- This piece gives a small spinner lure its casting weight and sleeves the wire that carries the fish.
- Mass: 2.3 to 5.3 g.
- Datum: the nose face, x toward the tail.
- Through it run two 0.7 mm spring wires side by side, 1.42 mm across the pair.
- Rear stop: behind x = 18 the wires flare apart at 20 degrees a side. They are 1.8 mm across at x = 18.2 and form a loop 3.7 mm across at x = 21.1. The body must seat on this flare.
- Front stop: after the body is on, one wire is bent outward over the nose with a 0.55 mm inside radius. Its tip leans back, ending 0.5 mm behind the nose face and 3.35 mm off the body's axis.
- Load: up to 50 N, squeezing the body between flare and tip.
- Room: 8 mm across, inside the circling blade; a hook eye swings from x = 21 back.
- Wet use, knocks on stones.
- 300,000 a year.

Weight in a small space and a long hole down the middle point to turned brass. C360 cuts freely, and 480 mm³ of it weighs 4.1 g. It is tumbled and lacquered.

The 1.8 mm bore clears the pair of wires by 0.38 mm yet keeps them together. It is about 10 diameters long, so it is drilled from both ends to meet. In the tail a 3 mm recess, 1 mm deep, gives the flare room to start. The bore then ends at x = 18.1, where the flare fills it, and the 3.7 mm loop stays outside. The collar round the recess is 4.7 mm across, which leaves a 0.85 mm wall.

At the nose the bore is countersunk to 2.2 mm, so the wire bends over a bevel and not a sharp edge. The nose rounds back from a 2.7 mm flat, which keeps it clear of the leaning tip.

The barrel is 6.7 mm across, with four grooves 0.35 mm deep and rounded rims.

CAD program (FreeCAD, mm):

```python
"""Body."""

import math

import FreeCAD as App
import Part
from FreeCAD import Vector

BODY_D, BODY_L = 6.7, 19.5
NOSE_D, NOSE_L = 2.7, 5.0
COLLAR_D, COLLAR_L, TAPER_L = 4.7, 2.0, 3.4
GROOVES, GROOVE_X, GROOVE_PITCH, GROOVE_W, GROOVE_DEPTH = 4, 5.8, 2.45, 1.1, 0.35
RECESS_D, RECESS_L, RIM_R, BLEND_R = 3.0, 1.0, 0.2, 1.0
BORE_D, DRILL_POINT = 1.8, 118  # bore for both legs, and the floor of the recess
MOUTH_D = 2.2  # countersink in the nose, over which the tip is bent

r, collar_x = BODY_D / 2, BODY_L - COLLAR_L
floor_l = (RECESS_D - BORE_D) / 2 / math.tan(math.radians(DRILL_POINT / 2))

# the nose arc runs tangentially into the cylinder
nose_h = r - NOSE_D / 2
nose_r = (NOSE_L**2 + nose_h**2) / (2 * nose_h)
half = math.asin(NOSE_L / nose_r) / 2
nose_mid = Vector(NOSE_L - nose_r * math.sin(half), r - nose_r * (1 - math.cos(half)), 0)


def circles(shape):
    return [e for e in shape.Edges if isinstance(e.Curve, Part.Circle)]


points = [
    Vector(0, NOSE_D / 2, 0),
    Vector(0, MOUTH_D / 2, 0),
    Vector((MOUTH_D - BORE_D) / 2, BORE_D / 2, 0),
    Vector(BODY_L - RECESS_L - floor_l, BORE_D / 2, 0),
    Vector(BODY_L - RECESS_L, RECESS_D / 2, 0),
    Vector(BODY_L, RECESS_D / 2, 0),
    Vector(BODY_L, COLLAR_D / 2, 0),
    Vector(collar_x, COLLAR_D / 2, 0),
    Vector(collar_x - TAPER_L, r, 0),
    Vector(NOSE_L, r, 0),
]
edges = [Part.LineSegment(a, b).toShape() for a, b in zip(points, points[1:])]
edges.append(Part.Arc(points[-1], nose_mid, points[0]).toShape())
body = Part.Face(Part.Wire(edges)).revolve(Vector(0, 0, 0), Vector(1, 0, 0), 360)

for i in range(GROOVES):
    x0 = GROOVE_X + i * GROOVE_PITCH - GROOVE_W / 2
    x1 = x0 + GROOVE_W
    y0, y1 = r - GROOVE_DEPTH, r + GROOVE_DEPTH
    section = Part.makePolygon(
        [Vector(x0, y0, 0), Vector(x1, y0, 0), Vector(x1, y1, 0), Vector(x0, y1, 0), Vector(x0, y0, 0)]
    )
    groove = Part.Face(section).revolve(Vector(0, 0, 0), Vector(1, 0, 0), 360)
    body = body.cut(groove)

groove_rims = sorted(
    (e for e in circles(body) if abs(e.Curve.Radius - r) < 1e-4),
    key=lambda e: e.CenterOfMass.x,
)[1:-1]
body = body.makeFillet(RIM_R, groove_rims)

# both ends of the taper
taper_ends = [
    e for e in circles(body) if collar_x - TAPER_L - 0.01 < e.CenterOfMass.x < collar_x + 0.01
]
body = body.makeFillet(BLEND_R, taper_ends)

tail_rim = [
    e
    for e in circles(body)
    if e.CenterOfMass.x > BODY_L - 0.01 and abs(e.Curve.Radius - COLLAR_D / 2) < 1e-4
]
result = body.makeFillet(RIM_R, tail_rim)
Part.show(result)
```
